- A hood on the flank of an underwater robot. It holds a camera that looks aft along the side, and lets netting slide past.
- Needed: 60 a year, for left and right walls that mirror each other.
- Datum: on the wall's outer face, at the rear end and mid-height of an opening; X forward, Y out from the wall.
- Wall opening: X 0 to 76, 52 mm high. The camera's tail and cable use it.
- Wall threads: M5 at X 94, 16 mm above and below the middle.
- Camera: 40 mm across, 50 long plus an 8 mm dome, with a view of 170 degrees. Its foot has an M6 thread, 23 mm from the camera's axis. Its middle sits at X 32, Y 13.4, and it looks aft and 30 degrees outward.
- A grille on the wall ends at X -40.
- Sea water, 10 bar, knocks from ropes; travel up to 1.5 m/s.

Netting comes from the front, so the hood is a wedge: it rises from 2 mm at its tip to 59 mm, and drops away at an open rear face square to the camera's view. The dome's tip just reaches that face. The lens lies behind it, so the hood's edges, 21 mm from the axis at the nearest, shade the rim of the 170 degree view: a lens 8 mm behind the tip sees 69 degrees off its axis there, not 85. The picture loses that rim. To keep it, the rear face must be cut back 7 mm, parallel to itself, with the camera left where it is: the edges then stand only 1 mm ahead of the lens, which sees 87 degrees past them. The dome then stands 7 mm proud of the face, but still 3 mm clear of a net drawn tight from the hood's crest to the grille's end.

Wedge, pocket and deep screw bores in one piece suit printing in nylon powder; 60 a year would not repay a mould. PA12 stands sea water, and the open pocket floods, so depth puts no load on the skin of 6 to 8 mm, which is thinner only at its rounded rear edge.

The pocket is 44 mm high, which leaves the 40 mm camera 1 mm at its tighter side. Walls of 9 mm above and below let the camera's screw sink 4 mm and still bear on 5. Both walls are drilled, so the hood turned over fits the other flank.

The two wall screws sit in the solid tip, on 8 mm of material, with their heads sunk below the slope where no rope can hook them.

The part in build123d (millimetres):

```python
"""Side pod. A hood on the wall for a camera that looks aft. X along the wall, Y out from it. The brief's datum lies at X 774, Y 0, Z 0."""

from math import hypot
from typing import NamedTuple
from build123d import *

SIDE_POD = [(905, 0), (795, 60), (760, 0)]  # along the wall, out from it
SIDE_POD_Z, SIDE_POD_H, SIDE_POD_WALL, SIDE_POD_ROOM, SIDE_POD_SCREW = 330, 62, 9, 850, (868, 16)
UNIT_L = 50
DRILL_POINT = 0.3  # of a twist drill, in diameters
CLEARANCE = {3: 3.4, 4: 4.5, 5: 5.5, 6: 6.6, 8: 9, 10: 11, 12: 13.5, 16: 17.5}
COUNTERBORE = {4: 8, 5: 11, 6: 13, 10: 21}  # from M5 with room for a washer
AFT = (0, -1, 0)
SIDES = (-1, 1)


class Hole(NamedTuple):
    at: tuple
    along: tuple
    d: float
    depth: float
    through: bool = False
    pitch: float = 0
    sink_d: float = 0
    sink: float = 0  # depth of the counterbore; none under a sink_d means a countersink

    @property
    def core(self):
        """The drill's diameter."""
        core = self.d - self.pitch
        return core if not self.pitch else round(core, 1) if core < 13 else round(2 * core) / 2

    @property
    def drilled(self):
        return self.depth + (0 if self.through else 2 * self.pitch)


def clear(at, along, m, depth, sink=0):
    """A clearance hole right through, counterbored if sink is given."""
    return Hole(at, along, CLEARANCE[m], depth, True, 0, COUNTERBORE[m] if sink else 0, sink)


def drill(holes):
    """Cuts the holes out of the part that is being built."""
    for stage in range(3):
        cutters = []
        for h in holes:
            mouth = Plane(origin=h.at, z_dir=h.along)
            if stage == 0:
                cutters.append(Solid.make_cylinder(h.d / 2, h.depth, mouth))
            elif stage == 1 and h.drilled > h.depth:
                cutters.append(Solid.make_cylinder(h.core / 2, h.drilled, mouth))
            if stage == 1 and not h.through:
                cutters.append(Solid.make_cone(h.core / 2, 0, DRILL_POINT * h.core, mouth.offset(h.drilled)))
            if stage == 2 and h.sink:
                cutters.append(Solid.make_cylinder(h.sink_d / 2, h.sink, mouth))
            elif stage == 2 and h.sink_d:
                cutters.append(Solid.make_cone(h.sink_d / 2, h.d / 2, (h.sink_d - h.d) / 2, mouth))
        if cutters:
            add(cutters, mode=Mode.SUBTRACT)


def outline(points, plane=Plane.XY):
    """A face through (u, v) or (u, v, corner radius)."""
    with BuildSketch() as sketch:
        with BuildLine():
            Polyline([p[:2] for p in points], close=True)
        make_face()
        for u, v, radius in (p for p in points if len(p) == 3):
            fillet(sketch.vertices().sort_by_distance((u, v, 0))[0], radius)
    face = sketch.sketch.face()
    return plane * (face if face.normal_at().Z > 0 else -face)


SIDE_POD_SCREWS = [(SIDE_POD_SCREW[0], SIDE_POD_Z + s * SIDE_POD_SCREW[1]) for s in SIDES]


def side_pod_look():
    """A point on the side pod's open face, and the way that the camera looks, as (along the wall, out from it)."""
    (y0, out), (y1, _) = SIDE_POD[1:]
    length = hypot(y0 - y1, out)
    return ((y0 + y1) / 2, out / 2), (-out / length, (y0 - y1) / length)


def side_unit_at():
    (y, out), (dy, dout) = side_pod_look()
    return y - dy * (UNIT_L / 2 + 8), out - dout * (UNIT_L / 2 + 8)


SIDE_POD_SEAT = 8

(tip, _), (y0, out), (y1, _) = SIDE_POD
with BuildPart() as pod:
    extrude(outline([(tip, 0), (tip, 2), (y0, out, 3), (y1, 0)]), SIDE_POD_H / 2, both=True)
    extrude(outline([(SIDE_POD_ROOM, 0), (SIDE_POD_ROOM, 22), (y0 - 12, out), (y1 - 12, 0)]), SIDE_POD_H / 2 - SIDE_POD_WALL, both=True, mode=Mode.SUBTRACT)
    drill([clear((y, out, z - SIDE_POD_Z), AFT, 5, out, out - SIDE_POD_SEAT) for y, z in SIDE_POD_SCREWS]
          + [clear((*side_unit_at(), s * SIDE_POD_H / 2), (0, 0, -s), 6, SIDE_POD_WALL, 4) for s in SIDES])

result = pod.part
```
